Design the lid of a wafer-baking chamber. It keeps draughts off the wafer, lets solvent vapour out, and swings up at the rear.

Heights are from the underside of the tray below it; x runs to the rear from the centre of the plate.

- Tray: outer faces at x = -106.8 and 109, y = ±106.8. The side walls end at 40.8, and the lid rests on them. The rear wall ends at 30.6. So does the front wall, which has a notch at y = 0 for the head of the grip's screw: 12 mm wide, open at the top and reaching down to height 12.
- The wafer's seat is at 33.3, with pins 3 mm higher.
- Two friction hinges turn about x = 115.5 at height 23 and together hold 1.4 N m. The lid's own moment must stay below 1.1 N m. Their M4 screws meet the lid on the plane x = 109, at height 35, y = ±42.5 and ±72.5.
- A grip with an M4 thread goes on the front, at y = 0 and height 18.
- Service: 140 °C, PGMEA vapour, wiped with acetone.
- 300 are needed each year.

Weight decides the thickness. In 1.2 mm 304 the lid comes to 0.72 kg with its centre 125 mm from the pivot, so its moment is 0.9 N m, under the 1.1 allowed. At 1.5 mm it would reach 1.1.

It is laser cut, folded, TIG welded at the corners and polished, which leaves no open seams to trap resist.

The lid is 218 mm square. Its front and side skirts are 42 mm deep and overlap the tray with 1 mm of play. At the rear an 11 mm flange lies level with the tray's wall and ends 0.4 mm above it. It carries the four 4.5 mm hinge holes.

The top rests on the tray's side walls, 7.5 mm above the wafer's seat, so the pins are clear by 4.5 mm.

Vapour leaves through 76 holes of 3 mm: one in the middle and five rings at 9.5 mm steps. Together they open 5.4 cm².

The part in build123d (millimetres):

```python
"""Lid, drawn shut. z = 0 is its top face, 42 above the underside of the tray. The weld metal at its corners is not drawn."""

from build123d import *

CLEAR = {3: 3.4, 4: 4.5, 5: 5.5}  # clearance holes
WELD_SEAM = 0.2
DOWN = (Align.CENTER, Align.CENTER, Align.MAX)


def frame(origin, z, x=None):
    return Plane(origin, x, z).location


FOOT_H = 18
HOUSING_H = 124
DECK = FOOT_H + HOUSING_H
POST_H = 25
LID_T = 1.2
TRAY_Z = DECK + POST_H
LID, LID_H, LID_FLANGE = 218, 42, 11
LID_Z = TRAY_Z + LID_H
LID_HOLE, RING_STEP, RINGS, RING_HOLES = 3, 9.5, 5, 5  # each ring has five holes more than the last
HINGE_PITCH = 30
HINGE_ROW = 12
HINGE_Y, HINGE_Z = (-57.5, 57.5), LID_Z - 19
HINGE_SCREWS = [y + s * HINGE_PITCH / 2 for y in HINGE_Y for s in (-1, 1)]
KNOB_UP = 18


def edge_at(origin, outward, inside):
    """Where a bend starts on a sheet's outer face: x along it, y outward, z to the inside of the bend."""
    return frame(origin, inside, Vector(outward).cross(Vector(inside)))


def beyond(edge, t, angle=90):
    """Where that bend ends. Every bend has an inside radius of one thickness."""
    return edge * Pos(0, 0, 2 * t) * Rot(angle, 0, 0) * Pos(0, 0, -2 * t)


def flange(edge, t, width, height, wing=0, rake=(0, 0), radii=(1, 1), angle=90):
    """A bend and its flat. Wings widen it along the bend, to close a box's corner; rake draws its far corners in."""
    half = width / 2 + wing
    with BuildPart() as bent:
        with BuildSketch(Plane.XZ):
            Rectangle(width + 4 * wing, t, align=(Align.CENTER, Align.MIN))
        revolve(axis=Axis((0, 0, 2 * t), (1, 0, 0)), revolution_arc=angle)
        if wing:
            for share in (0, 0.5, 1):
                with BuildSketch(beyond(Location(), t, share * angle) * Pos(0, 0, t / 2) * Rot(90, 0, 0)):
                    Rectangle(width + 2 * share * wing, 2 * t)
            loft(ruled=True, mode=Mode.INTERSECT)
        with BuildSketch(Plane(beyond(Location(), t, angle))) as flat:
            Polygon((-half, 0), (half, 0), (half - rake[1], height), (rake[0] - half, height), align=None)
            for corner, radius in zip(flat.vertices().group_by(Axis.Y)[-1].sort_by(Axis.X), radii):
                if radius:
                    fillet(flat.vertices().sort_by_distance(corner)[0], radius)
        extrude(amount=t)
    return edge * bent.part


t, bend = LID_T, 2 * LID_T
top = LID - 2 * bend
skirts = {0: (LID_FLANGE, t - WELD_SEAM), 90: (LID_H, bend), 180: (LID_H, t - WELD_SEAM), 270: (LID_H, bend)}  # depth, wing
with BuildPart() as lid:
    Box(top, top, t, align=DOWN)
    for turn, (depth, wing) in skirts.items():
        add(flange(Rot(0, 0, turn) * edge_at((top / 2, 0, 0), (1, 0, 0), (0, 0, -1)), t, top, depth - bend, wing, radii=(1, 1) if wing == bend else ()))
    with BuildSketch():  # vents for the solvent
        Circle(LID_HOLE / 2)
        for ring in range(1, RINGS + 1):
            with PolarLocations(ring * RING_STEP, ring * RING_HOLES, start_angle=180):
                Circle(LID_HOLE / 2)
    with BuildSketch(Plane.YZ.offset(LID / 2)):
        with Locations([(y, HINGE_Z + HINGE_ROW - LID_Z) for y in HINGE_SCREWS]):
            Circle(CLEAR[4] / 2)
    with BuildSketch(Plane.YZ.offset(t - LID / 2)):  # for the knob
        with Locations((0, KNOB_UP - LID_H)):
            Circle(CLEAR[4] / 2)
    extrude(amount=-t, mode=Mode.SUBTRACT)

result = lid.part
```
